An arm slides 125 mm out over a vial tray and back, thousands of times. It hangs on two parallel rods that travel with it through fixed bushes. Design the rod; one pattern serves both places, which makes 6,000 a year.

Take the outer face of the arm's nose support as zero. The outer face of the tail support is at 180 mm, and each support is 4 mm thick. One rod passes through 6.03 mm holes, the other through slots 6.05 mm high. Between the supports run dry polymer bushes with a 6.05 mm bore, 4 mm long and 42 mm apart. Beyond each outer face there is 2.5 mm of room.

The rod must not wander lengthwise, and it has to come out for service. With the arm run out, a hand on its tip puts 16 N on each rod, 129 mm beyond the nearer bush. No lasting bend is allowed. No oil; ethanol may reach it.

Stainless 303 in bright 6 mm bar already has the size and smooth surface that dry bushes need. It resists ethanol and moisture without a coating, and it turns easily, so only the ends are machined.

The hand bends the rod with 16 × 129 = 2,060 N mm. Divided by 21.2 mm³ this is 97 MPa, well below the steel's yield.

Each end has a groove for an E-clip, 4 mm in diameter and 0.8 mm wide, 1 mm from the tip. The clips, 0.7 mm thick, sit outside the supports and come off for service. Each groove starts 0.3 mm from its support, so the rod can shift 0.3 + 0.8 − 0.7 = 0.4 mm either way. The deep grooves cost no strength, as the bending there is practically nil.

The length follows: 180 mm, plus 0.3 + 0.8 + 1 mm at each end, makes 184.2 mm. With the rod midway, that leaves 0.4 mm of room at each end. The shift can use up all of it at one end, so a tip may just touch there; this does no harm, as the parts around it travel with the arm. Chamfers of 0.3 mm keep the tips from scraping the bushes when the rod is pushed in.

The part in build123d (millimetres):

```python
"""Rod, along z from its nose tip, which lies 2.1 mm outside the nose support's outer face. In SUPPORT_X that face, the brief's zero, is at -56."""

from build123d import *

XY = Plane.XY
CUT = Mode.SUBTRACT
AXIS = [(0, 0)]
ROD_D = 6
SUPPORT_X = (-56, 124)
GROOVE_D = 4
GROOVE_W = 0.8
ROD_END = 1
ROD_PLAY = 0.3
ROD_L = SUPPORT_X[1] - SUPPORT_X[0] + 2 * (GROOVE_W + ROD_END + ROD_PLAY)


def discs(spots, d):
    with BuildSketch() as sketch:
        with Locations(*spots):
            Circle(d / 2)
    return sketch.sketch


def pad(plane, sketch, start, end, draft=0, mode=Mode.ADD):
    """Extrudes a sketch from start to end on the axis square to its plane; the sides lean in by draft."""
    axis, solids = Vector(*map(abs, plane.z_dir)), []
    way = axis * (end - start)
    for face in sketch.faces():
        solid = Solid.extrude(Pos(axis * start) * plane.location * face, way)
        sides = [f for f in solid.faces() if abs(f.normal_at().dot(axis)) < 0.5]
        solids.append(solid.draft(sides, Plane(axis * start, z_dir=way), draft) if draft else solid)
    return add(solids, mode=mode)


with BuildPart() as rod:
    pad(XY, discs(AXIS, ROD_D), 0, ROD_L)
    chamfer(rod.edges().filter_by(GeomType.CIRCLE), 0.3)
    for z in (ROD_END, ROD_L - ROD_END - GROOVE_W):
        pad(XY, discs(AXIS, ROD_D + 1) - discs(AXIS, GROOVE_D), z, z + GROOVE_W, mode=CUT)

result = rod.part
```
